Forked levers on our underwater servo are driven on one side and merely supported on the other. This disc is the support. Heights are from the case's rear face.

The lever's second arm lies on the disc's outer face and takes four M3 screws on a 20.5 mm circle. The disc turns with an acetal bush, 14.97 mm outside, from 0.1 to 4.5, which has a groove 2.15 mm wide, 13.2 mm across at the bottom, centred at 2.7. The bush runs on a sleeve whose head is 12.5 mm across and ends at 6.3.

Side load is up to 180 N, in seawater. The disc must come off with a hex key, without opening the case, and no dirt should enter from outside. Stay within 12 mm of the case and 34 mm across. Yearly quantity 500.

Only 180 N acts here, so the disc is light: 6061-T6, turned, drilled and tapped, then hard anodised. It is 26 mm across, which leaves 1.25 mm of metal on either side of the M3 threads, towards the rim and towards the bush.

It begins 0.4 mm off the case and is 7.2 mm thick. From the case side a 15 mm seat, 4.1 deep, takes the bush up to its end at 4.5. Beyond it a 13 mm space clears the sleeve's head, with 0.3 mm above. The outer face is closed by a 1 mm floor, so dirt can't fall into the bearing.

An M3 thread enters from the rim, 2.3 mm from the inner face, which is level with the bush's groove. A set screw with a dog point holds the disc there, and a hex key frees it. The hole lies midway between two of the lever's threads.

The model, in FreeCAD:

```python
"""Idler disc. Z runs away from the case, from the disc's inner face, which lies 0.4 mm off the case's rear face.

Sizes named _Y are counted from the case's front face; its rear face is at END_Y.
"""

import math
import FreeCAD as App
import Part
from FreeCAD import Vector

FRONT_L, BODY_L, REAR_L = 9, 42, 27
BODY_Y = FRONT_L
REAR_Y = BODY_Y + BODY_L
END_Y = REAR_Y + REAR_L
LEAD = 0.3
THREAD_LEAD = 0.1
BOLT_CIRCLE = 20.5
IDLER_D, IDLER_T, IDLER_GAP, IDLER_FLOOR = 26, 7.2, 0.4, 1
IDLER_Y = END_Y + IDLER_GAP
SLEEVE_L = 6.3
SLEEVE_HEAD = 1.7
IDLER_BUSH_D, IDLER_PLAY, HEAD_ROOM_D = 15, 0.1, 13
IDLER_BUSH_Y, IDLER_BUSH_L = END_Y + IDLER_PLAY, SLEEVE_L - SLEEVE_HEAD - 2 * IDLER_PLAY
IDLER_SEAT = IDLER_BUSH_Y + IDLER_BUSH_L - IDLER_Y
SET_SCREW_Z = 2.3


def polar(r, angle):
    return r * math.cos(math.radians(angle)), r * math.sin(math.radians(angle))


BOLTS = [polar(BOLT_CIRCLE / 2, 45 + 90 * k) for k in range(4)]


def holes(shape, places, z, way, steps, lead):
    """Cuts stepped holes from z, along +Z (way 1) or -Z. steps: (diameter, depth)."""
    mouth = steps[0][0] / 2
    axis = Vector(0, 0, way)
    for x, y in places:
        start = Vector(x, y, z)
        shape = shape.cut(Part.makeCone(mouth + lead, mouth, lead, start, axis))
        for d, depth in steps:
            shape = shape.cut(Part.makeCylinder(d / 2, depth, start, axis))
    return shape


disc = Part.makeCylinder(IDLER_D / 2, IDLER_T)
disc = disc.makeChamfer(LEAD, [e for e in disc.Edges if isinstance(e.Curve, Part.Circle)])
disc = holes(disc, [(0, 0)], 0, 1, [(IDLER_BUSH_D, IDLER_SEAT), (HEAD_ROOM_D, IDLER_T - IDLER_FLOOR)], LEAD)
disc = holes(disc, BOLTS, IDLER_T, -1, [(3, IDLER_T)], THREAD_LEAD)
disc = disc.cut(Part.makeCylinder(3 / 2, IDLER_D, Vector(0, 0, SET_SCREW_Z), Vector(0, -1, 0)))

result = disc.removeSplitter()
Part.show(result)
```
